A 100 kg column is pushed by hand along a rack, at up to 0.5 m/s. Buffers normally end its travel. If one of their stops has been left off, this part must catch the column's lower guide wheel on the rear beam.

The beam is a 60 x 60 mm slotted aluminium profile. From the centre line of the slot in its front face, which takes M8 nuts, the wheel's rim runs between 9 and 25 mm higher. The wheel is 40 mm across and rolls on that face, so its axis is 20 mm ahead of it. The underside of the column's bracket passes 33 mm above the slot line, and there is 45 mm of room ahead of the face. Damp air. 60 a year, two per rack.

This is a last resort, so a plain solid block is enough: 60 x 40 x 25 mm, sawn from aluminium flat bar, drilled and anodised against the damp.

The 25 mm thickness matters. The wheel's axis is 20 mm off the beam, so the block's flat end reaches 5 mm past it and meets the rim square. A block thinner than 20 mm would meet the rim with its edge and push the wheel off the beam.

The two M8 holes are 5 mm below the block's middle. With the screws on the slot line, the block reaches from 15 mm below it to 25 mm above, which covers the whole rim and leaves 8 mm under the bracket. The wheel hits above the screws and tries to turn the block, so there are two, 30 mm apart along the slot.

CAD program (OpenSCAD, mm):

```openscad
// End stop. Origin in the middle of the face that lies on the beam, 5 above the slot line; y points up and z away from the beam.

$fn = 96;

eps = 0.01;
CLEAR_8 = 9;
END_STOP = [60, 40, 25];
END_STOP_SCREWS = [[-15, -5], [15, -5]];

module holes(places, d, depth) {
    for (p = places)
        translate([p[0], p[1], -eps])
            cylinder(d = d, h = depth + 2 * eps);
}

module end_stop() {
    difference() {
        translate([-END_STOP[0] / 2, -END_STOP[1] / 2, 0])
            cube(END_STOP);
        holes(END_STOP_SCREWS, CLEAR_8, END_STOP[2]);
    }
}

end_stop();
```
